- Works between a spring and a rolling rubber diaphragm, to keep thruster oil slightly above sea pressure.
- Datum: the inner floor of the nose dome, where the spring stands. The chamber is 50 mm across.
- The diaphragm is made for a 41 mm piston. At rest its flat lies 30 mm from the datum, and its fold begins 4.5 mm from it.
- The spring is 26 mm outside. At rest it is 26 mm long and pushes with 55 N.
- Travel from rest: 3 mm towards the datum, then a firm stop; 15 mm away from it as oil is used up.
- Seawater on the spring's side, to 6,000 m. No lubrication.
- 16 a year; no sharp edge may touch the rubber.

Acetal slides without grease, does not corrode and is kind to rubber. As a solid it does not mind the depth. It is turned from bar.

The outside is 41 mm, as the diaphragm requires, with 1 mm chamfers where the rubber turns. The spring sits in a 28 mm pocket, with 1 mm of play all round, and pushes on a 4 mm head.

The skirt is 23 mm long. At rest it ends 3 mm from the dome's floor, so the skirt itself is the outward stop. It also reaches 1.5 mm past the start of the fold.

The diaphragm's effective diameter is 45.5 mm, so 55 N gives 0.34 bar and 15 mm of travel yields 24 ml. At that far end the fold lies 6 mm beyond the skirt, where the rubber spans free. I accept this, because a longer skirt would use up the 3 mm of outward travel.

The model, in build123d:

```python
"""Compensator piston. The diaphragm rolls on its skirt.

z = 0 is the face that the spring pushes on, at rest 26 mm from the dome's floor; z points away from that floor.
"""

from build123d import *

def outline(points, plane=Plane.XY):
    """A face through these corners; a third number reaches its corner by an arc of that radius."""
    with BuildSketch(plane) as sketch:
        with BuildLine():
            for a, b in zip(points, points[1:] + points[:1]):
                if len(b) > 2:
                    RadiusArc(a[:2], b[:2], b[2])
                else:
                    Line(a[:2], b)
        make_face()
    return sketch.sketch


def turned(points):
    """Adds the solid of revolution of these (radius, z) corners to the part being built."""
    revolve(outline(points, Plane.XZ), Axis.Z)


SPRING_D = 26
PISTON_R, PISTON_HEAD, PISTON_SKIRT = 20.5, 4, 23
PISTON_PROFILE = [(0, 0), (SPRING_D / 2 + 1, 0), (SPRING_D / 2 + 1, -PISTON_SKIRT), (PISTON_R - 1, -PISTON_SKIRT), (PISTON_R, 1 - PISTON_SKIRT), (PISTON_R, PISTON_HEAD - 1), (PISTON_R - 1, PISTON_HEAD), (0, PISTON_HEAD)]

with BuildPart() as piston:
    turned(PISTON_PROFILE)

result = piston.part
```
